Design the crosshead that ties a cylinder's rod to the two links of a gripper; 500 a year, running in grease.

Datum is the centre of a cross pin, 8 x 30 mm, which carries a guide roller above and below, each starting 6.4 mm from the mid-plane. Two link pins, 8 x 12 mm, stand in line with it at 12.5 mm either side. The links are 6 mm plate, up to 0.3 mm over, with 13 mm eyes. They swing from square to the rod until they lie almost along it, toward the cylinder.

The rod has an M8 thread 11 mm long, and its shoulder sits 55 mm behind the datum. A switch flag 2.5 mm thick lies on the part from 12 to 38 mm behind the datum, its underside 3.9 mm above the mid-plane, with M3 screws at 17.5 and 32.5 mm.

The rod pulls 687 N and pushes 755 N. Each link thrusts inward with up to 2.45 kN, sometimes only one of them. The channel is 41 mm wide.

The links' thrusts are much larger than the rod's pull, so they should meet by the shortest way. I make a T: a head 14 mm long and 39 mm wide with all three pins in one line, and a 12 mm wide stem back to the rod. Equal thrusts cancel inside the head, and a single one goes straight into the roller pin without bending the rod.

A 6.4 mm slot takes the links. It runs 7.5 mm behind the pins, right through the head, so the links can fold back beside the stem. Two 3 mm plates remain; at the pin holes they carry 2.45 kN / (2 x 3 x 6) = 68 MPa. That is easy for heat-treated 42CrMo4, milled from flat bar with the pin holes in one holding. The holes are 0.02 mm under size to grip the pins.

Thickness is 12.4 mm, 0.2 mm short of each roller. The flag's seat is a groove across the stem, 2.3 mm deep, with 0.1 mm of play at each end.

CAD program (OpenSCAD, mm):

```openscad
// Crosshead.

$fn = 96;

PITCH = [[3, 0.5], [4, 0.7], [5, 0.8], [6, 1.0], [8, 1.25]];  // ISO metric coarse
EYE_EDGE = 0.3;
PIN_PRESS = 0.02;
SHAFT_Y = 36.5;
LINK = 24;
OVER_CENTRE = 2;  // degrees that the links stand past square to the rod when the cylinder has drawn it fully in
PIN_Y = SHAFT_Y - LINK * cos(OVER_CENTRE);
PIN_D = 8;
EYE_R = 7;
LINK_THICK = 6;
FORK_SLOT = LINK_THICK + 0.4;  // the links keep the thickness of their rolled plate, which may be 0.3 over
CROSSHEAD_HALF = 6.2;
CROSSHEAD_LENGTH = 55;
STEM_WIDTH = 12;
CROSSHEAD_SLOT_X = 7.5;
FLAG_Z = 3.9;
FLAG_THICK = 2.5;
FLAG_PLAY = 0.1;
FLAG_FROM = 12;
FLAG_HEEL = 38;
FLAG_SCREWS = [17.5, 32.5];
FLAG_THREAD = 6.5;
ROD_M = 8;
ROD_THREAD = 11;
HEAD_ROUND = 6.5;
STEM_FILLET = 3;
eps = 0.01;

// A hole down from the origin, with a lead-in.
module bore(d, depth, lead = 0) {
    translate([0, 0, -depth])
        cylinder(h = depth + eps, d = d);
    if (lead > 0)
        translate([0, 0, -lead])
            cylinder(h = lead + eps, r1 = d / 2, r2 = d / 2 + lead + eps);
}

function drill_depth(m, thread) = thread + 1.6 * lookup(m, PITCH);

function core_d(m) = round(10 * (m - lookup(m, PITCH) + 0.01)) / 10;

// A blind thread and the core hole under it.
module tapped(m, thread, lead = 0) {
    bore(m, thread, lead);
    bore(core_d(m), drill_depth(m, thread));
}

module crosshead_outline() {
    end = PIN_Y + EYE_R;
    offset(r = -STEM_FILLET) offset(delta = STEM_FILLET) union() {
        offset(r = HEAD_ROUND) offset(delta = -HEAD_ROUND)
            square([2 * EYE_R, 2 * end], center = true);
        translate([0, -STEM_WIDTH / 2])
            square([CROSSHEAD_LENGTH, STEM_WIDTH]);
    }
}

module crosshead() {
    difference() {
        linear_extrude(height = 2 * CROSSHEAD_HALF, center = true)
            crosshead_outline();

        // fork slot for the links
        translate([CROSSHEAD_SLOT_X - 3 * EYE_R, -SHAFT_Y, -FORK_SLOT / 2])
            cube([3 * EYE_R, 2 * SHAFT_Y, FORK_SLOT]);

        // pin holes
        for (y = [-PIN_Y, 0, PIN_Y])
            translate([0, y, CROSSHEAD_HALF])
                bore(PIN_D - PIN_PRESS, 2 * CROSSHEAD_HALF + eps, EYE_EDGE);

        // seat of the flag and its screws
        translate([FLAG_FROM - FLAG_PLAY, -STEM_WIDTH, FLAG_Z])
            cube([FLAG_HEEL - FLAG_FROM + 2 * FLAG_PLAY, 2 * STEM_WIDTH, FLAG_THICK]);
        for (x = FLAG_SCREWS)
            translate([x, 0, FLAG_Z])
                tapped(3, FLAG_THREAD);

        // thread for the rod
        translate([CROSSHEAD_LENGTH, 0, 0])
            rotate([0, 90, 0])
                tapped(ROD_M, ROD_THREAD + 2);
    }
}

crosshead();
```
